This ring carries the balls of a sealed insert and lets the insert tilt in its housing. All positions are from the ball plane and the axis.

Nine 12 mm balls run on a 59 mm circle with 0.03 mm radial play. The housing seat is a 79.99 mm sphere that must grip lightly. The ring enters it edgewise through a 24 mm slot, up to 0.8 off centre. Grease waits in a housing groove 4.5 to 7.5 in front. On each side a 0.5 mm sheet seal sits with its back at 7.7; it needs a shoulder and a place to anchor a rim 1.5 high. Outside it a 69.4 mm disc spins, from 10.0 to 10.5. The cage is 65 mm across. A 2 x 4 mm spring pin, 5 behind the ball plane, must stand out about 1.6.

The heaviest ball presses with 5 x 18.1/9 = 10 kN; thrust is 3 kN. We need 100,000 a year.

Ball contact at 10 kN calls for hard, clean steel: 100Cr6, turned from tube, drilled while soft, hardened through to about 61 HRC, then ground and honed. The outside is a 79.995 mm sphere, 0.005 over the seat. At 21 mm wide the ring passes the 24 mm slot with 0.7 to spare when it is 0.8 off centre.

The raceway radius is 6.24 mm, 0.52 of the ball, and 4.5 mm of steel stands behind it. The 67 mm shoulders clear the cage by 1 mm a side. At 7.7 mm each shoulder meets a 70 mm mouth, which leaves the spinning disc 0.3 mm; a groove 71 across and 1.5 wide anchors the seal's rim.

The 1.5 mm grease hole is 6 mm in front, between raceway and seal, so grease enters beside the balls and not under them. The pin's hole is blind, 2.4 mm deep, and doesn't reach the raceway.

The part in CadQuery (millimetres):

```python
"""Outer ring."""

import math

import cadquery as cq

SEAT_D = 80
SPHERE_FIT = -0.005
GREASE_OFFSET = 6
NIPPLE_ANGLE = 45
OUTER_WIDTH, OUTER_CHAMFER = 21, 0.5
BALL_D = 12
PITCH_D = 59
RACE_R, RADIAL_PLAY, SHOULDER_D = 6.24, 0.03, 67
MOUTH_D = 70
SEAL_Z, SEAL_GROOVE_WIDTH, SEAL_GROOVE_D = 7.7, 1.5, 71
GREASE_HOLE_D = 1.5
PIN_D, PIN_LENGTH, PIN_Z, PIN_FLOOR, PIN_ANGLE = 2, 4, -5, 37.3, 5  # stop pin, ISO 8752
SEAT_HALF = OUTER_WIDTH / 2
SPHERE_R = (SEAT_D + SPHERE_FIT) / 2
OUTER_RACE_CENTRE = (PITCH_D + BALL_D) / 2 + RADIAL_PLAY / 4 - RACE_R
GREASE_ANGLE = 90 + NIPPLE_ANGLE


def radial(angle, r, z):
    """A place on the insert whose z axis points away from the shaft."""
    c, s = math.cos(math.radians(angle)), math.sin(math.radians(angle))
    return cq.Plane(origin=(r * c, r * s, z), xDir=(0, 0, -1), normal=(c, s, 0))


PIN = radial(PIN_ANGLE, PIN_FLOOR, PIN_Z)

# upper half of the section, from the race to the spherical seat
race_z = math.sqrt(RACE_R**2 - (SHOULDER_D / 2 - OUTER_RACE_CENTRE) ** 2)
corner_angle = math.asin(SEAT_HALF / SPHERE_R)
chamfer_angle = corner_angle - OUTER_CHAMFER / SPHERE_R
upper = [
    (SHOULDER_D / 2, race_z),
    (SHOULDER_D / 2, SEAL_Z),
    (SEAL_GROOVE_D / 2, SEAL_Z),
    (SEAL_GROOVE_D / 2, SEAL_Z + SEAL_GROOVE_WIDTH),
    (MOUTH_D / 2, SEAL_Z + SEAL_GROOVE_WIDTH),
    (MOUTH_D / 2, SEAT_HALF),
    (SPHERE_R * math.cos(corner_angle) - OUTER_CHAMFER, SEAT_HALF),
    (SPHERE_R * math.cos(chamfer_angle), SPHERE_R * math.sin(chamfer_angle)),
]
lower = [(x, -z) for x, z in reversed(upper)]

ring = (
    cq.Workplane("XZ")
    .polyline(upper)
    .threePointArc((SPHERE_R, 0), lower[0])
    .polyline(lower[1:], includeCurrent=True)
    .threePointArc((OUTER_RACE_CENTRE + RACE_R, 0), upper[0])
    .close()
    .revolve(360, (0, 0, 0), (0, 1, 0))
)

grease_hole = (
    cq.Workplane(radial(GREASE_ANGLE, PITCH_D / 2, GREASE_OFFSET))
    .circle(GREASE_HOLE_D / 2)
    .extrude(BALL_D)
)
pin_hole = cq.Workplane(PIN).circle(PIN_D / 2).extrude(PIN_LENGTH)

result = ring.cut(grease_hole).cut(pin_hole)
```
